Turning this shaft raises a microscope's condenser by 12 mm along a fixed rack. Positions run from the rack's middle toward the knob. The rack is 7 mm wide, module 0.5, 20°, with its pitch line 3.5 mm from the shaft's axis. The shaft runs in the condenser's carrier, in a 5.05 mm bore from 4 to 15 mm, and is put in from the far side through an 8.2 mm hole. A wave washer between the carrier and the knob's hub pulls the shaft outward with 25 N. The knob clears a 5 mm shaft up to 30.5 mm; from there to 37.1 mm its bore is 4.47 mm, closed by a floor 2.4 mm thick with a 3.4 mm hole. The knob must never pull off. Allow for a 200 N mm twist, light grease and 20,000 pieces a year.

Fourteen teeth suit the pitch line, and the whole lift takes just over half a turn: 12 / 22 of one. Their 8.0 mm tips pass the 8.2 mm hole, and their 8 mm width covers the rack by 0.5 mm at each side. The gear's face rests against the carrier at 4 mm and takes the washer's 25 N.

The 5 mm journal is below the 5.75 mm tooth root, so the hob runs out clear. At 30.5 mm the shaft steps down to a 4.5 mm seat that presses into the knob. The seat is knurled to carry the twist, though the program draws it plain. Since a press fit in a knob can creep under a steady pull, the end is also tapped M3, 7 mm deep, for a screw through the knob's floor.

That hole makes the seat the weakest section: 200 x 2.25 / 32.3 = 14 MPa in torsion, little for steel. The part is turned against a centre, knurled on its seat, hobbed and blackened.

CAD program (FreeCAD, mm):

```python
"""Condenser pinion."""

from math import acos, cos, degrees, pi, radians, sin, tan
import FreeCAD as App
import Part
from FreeCAD import Vector


def polar(r, angle, z=0):
    return Vector(r * cos(radians(angle)), r * sin(radians(angle)), z)


BACKLASH = 0.05
STEP_DOWN = 0.5  # a knurled seat is this much thinner than its journal: it passes the bearing, and its shoulder ends the pressing
MODULE = 0.5
LIFT_TEETH = 14


def pad(face, start, end):
    """Extrudes a face from start to end above the XY plane."""
    return face.translated(Vector(0, 0, start)).extrude(Vector(0, 0, end - start))


def turned(*profile):
    """Revolves corners (diameter, z) about the Z axis."""
    corners = [Vector(d / 2, 0, z) for d, z in profile]
    face = Part.Face(Part.makePolygon([*corners, corners[0]]))
    return face.revolve(Vector(0, 0, 0), Vector(0, 0, 1), 360)


def gear(module, teeth, shift=0, phase=0):
    """The outline of an involute gear of 20 degrees, with a tooth at the angle phase."""
    r, pressure = module * teeth / 2, radians(20)
    base, root, tip = r * cos(pressure), r - module * (1.25 - shift), r + module * (1 + shift)
    foot, thick = max(base, root), module * (pi / 2 + 2 * shift * tan(pressure)) - BACKLASH

    def flank(radius, tooth, side):
        roll = acos(min(base / radius, 1))
        return polar(radius, phase + 360 * tooth / teeth + side * degrees(thick / 2 / r + tan(pressure) - pressure - tan(roll) + roll))

    edges = []
    for k in range(teeth):
        if foot > root:
            edges.append(Part.makeLine(flank(root, k, -1), flank(foot, k, -1)))
        edges.append(Part.Arc(*[flank(radius, k, -1) for radius in (foot, (foot + tip) / 2, tip)]).toShape())
        edges.append(Part.makeLine(flank(tip, k, -1), flank(tip, k, 1)))
        edges.append(Part.Arc(*[flank(radius, k, 1) for radius in (tip, (foot + tip) / 2, foot)]).toShape())
        if foot > root:
            edges.append(Part.makeLine(flank(foot, k, 1), flank(root, k, 1)))
        edges.append(Part.makeLine(flank(root, k, 1), flank(root, k + 1, -1)))
    return Part.Face(Part.Wire(edges))


LIFT_SEAT = 5 - STEP_DOWN

# tapped M3 for the knob's screw
pinion = pad(gear(MODULE, LIFT_TEETH), -4, 4)
pinion = pinion.fuse(
    turned((0, 4), (5, 4), (5, 30.5), (LIFT_SEAT, 30.5), (LIFT_SEAT, 37), (3, 37), (3, 30), (2.5, 30), (2.5, 28.5), (0, 27.75))
).removeSplitter()

result = pinion
Part.show(result)
```
